Join a motor, a reducer and a robot's wrist on one axis. Motor and reducer must run true to each other within a few hundredths. Forward is toward the reducer.

- Wrist: flat face with a Ø70 H7 bore and twelve M3 threads on Ø82.
- Motor, behind: pilot Ø30 × 2.5, four M4 screws on Ø46. Its shaft reaches 22 forward of its flange.
- Reducer, in front: flange Ø93, body Ø72 that stands 2 back from the flange, twelve holes on Ø82. Its screws run through your part into the wrist.
- The reducer is open to its grease at the back. A Ø18 hub turns there and reaches 8 back from the flange. For it we stock an 18 × 32 × 7 shaft seal.

The outside must stay within Ø102, as the wrist dips between two cheeks. Peak torque is 33 N m, payload 10 kg. IP54 at both joints. The motor's earth must reach the wrist through this part. 400 a year.

Everything here is round and shares an axis, so I turn it from 6061-T6 and drill it on the mill. The motor's Ø30 bore and the reducer's Ø72 recess are held true within 0.02 mm.

The depth adds up from what it holds: 2.1 mm for the reducer's body, 7 for the shaft seal and 3.9 for the motor's pilot, 13 in all. Of that, 3 mm is a Ø70 spigot in the wrist and 10 is a disc of Ø98.

The seal's Ø32 bore keeps grease out of the motor. An O-ring groove in the reducer's recess and another on the wrist's side close the two joints. Both are cut for 1.5 mm cord, squeezed by 23% at the reducer and 30% at the wrist.

Twelve 3.4 mm holes let the reducer's screws clamp the whole stack, and four M4 threads take the motor. The part is anodised, with the seats for motor and wrist masked so that the earth path stays bare. A small dot on the rim marks zero.

CAD program (CadQuery, mm):

```python
"""Motor adapter."""

import cadquery as cq

LEAD = 0.5
PITCH_OF = {4: 0.7}
CLEAR = {3: 3.4}
GEAR_BOLTS = (82, 12, 3)
GEAR_BODY = 72
MOTOR_PILOT = 30
MOTOR_CIRCLE = 46
MOTOR_SCREW = 4
MOTOR_SCREW_DEPTH = 6.5
ADAPTER_D = 98
ADAPTER_THICK = 10
ADAPTER_SPIGOT = (70, 3)
WITNESS = 2
WITNESS_DEPTH = 0.6

SLIP = 0.03  # a pilot is this much under its bore
ADAPTER_BACK = -ADAPTER_THICK - ADAPTER_SPIGOT[1]
ADAPTER_RECESS = 2.1
O_GROOVE = (61.6, 66, 3.15)
NOSE_GROOVE = (71.6, 76, 1.05)
HUB_SEAL = (18, 32, 7)
HUB_SEAL_Z = -ADAPTER_RECESS - HUB_SEAL[2]
ADAPTER_PROFILE = [(MOTOR_PILOT, ADAPTER_BACK), (ADAPTER_SPIGOT[0] - SLIP - 2 * LEAD, ADAPTER_BACK), (ADAPTER_SPIGOT[0] - SLIP, ADAPTER_BACK + LEAD),
                   (ADAPTER_SPIGOT[0] - SLIP, -ADAPTER_THICK), (ADAPTER_D, -ADAPTER_THICK),
                   (ADAPTER_D, -LEAD), (ADAPTER_D - 2 * LEAD, 0), (GEAR_BODY + 2 * LEAD, 0), (GEAR_BODY, -LEAD),
                   (GEAR_BODY, -ADAPTER_RECESS), (HUB_SEAL[1] + 2 * LEAD, -ADAPTER_RECESS), (HUB_SEAL[1], -ADAPTER_RECESS - LEAD),
                   (HUB_SEAL[1], HUB_SEAL_Z), (MOTOR_PILOT, HUB_SEAL_Z)]

piece = (
    cq.Workplane("XZ")
    .polyline([(d / 2, z) for d, z in ADAPTER_PROFILE])
    .close()
    .revolve(360, (0, 0), (0, 1))
)

# groove of the O-ring
o_groove = (
    cq.Workplane("XY", origin=(0, 0, -O_GROOVE[2]))
    .circle(O_GROOVE[1] / 2)
    .circle(O_GROOVE[0] / 2)
    .extrude(O_GROOVE[2] - ADAPTER_RECESS + 0.5)
)

# groove of the wrist's O-ring
nose_groove = (
    cq.Workplane("XY", origin=(0, 0, -ADAPTER_THICK - 0.5))
    .circle(NOSE_GROOVE[1] / 2)
    .circle(NOSE_GROOVE[0] / 2)
    .extrude(NOSE_GROOVE[2] + 0.5)
)

# gear screws
gear_screws = (
    cq.Workplane("XY", origin=(0, 0, -ADAPTER_THICK - 1))
    .polarArray(GEAR_BOLTS[0] / 2, 180 / GEAR_BOLTS[1], 360, GEAR_BOLTS[1])
    .circle(CLEAR[3] / 2)
    .extrude(ADAPTER_THICK + 2)
)

# motor
motor_holes = (
    cq.Workplane("XY", origin=(0, 0, ADAPTER_BACK))
    .polarArray(MOTOR_CIRCLE / 2, 45, 360, 4)
)
motor_threads = motor_holes.circle(MOTOR_SCREW / 2).extrude(MOTOR_SCREW_DEPTH)
motor_cores = (
    cq.Workplane("XY", origin=(0, 0, ADAPTER_BACK))
    .polarArray(MOTOR_CIRCLE / 2, 45, 360, 4)
    .circle((MOTOR_SCREW - PITCH_OF[MOTOR_SCREW]) / 2)
    .extrude(MOTOR_SCREW_DEPTH + 2 * PITCH_OF[MOTOR_SCREW])
)

# zero mark
witness = (
    cq.Workplane("XY", origin=(ADAPTER_D / 2, 0, -ADAPTER_THICK / 2))
    .polyline([(0.5, 0), (0.5, WITNESS / 2), (-WITNESS_DEPTH, WITNESS / 2), (-WITNESS_DEPTH - 0.3 * WITNESS, 0)])
    .close()
    .revolve(360, (0, 0), (1, 0))
)

result = (
    piece
    .cut(o_groove)
    .cut(nose_groove)
    .cut(gear_screws)
    .cut(motor_threads)
    .cut(motor_cores)
    .cut(witness)
)
```
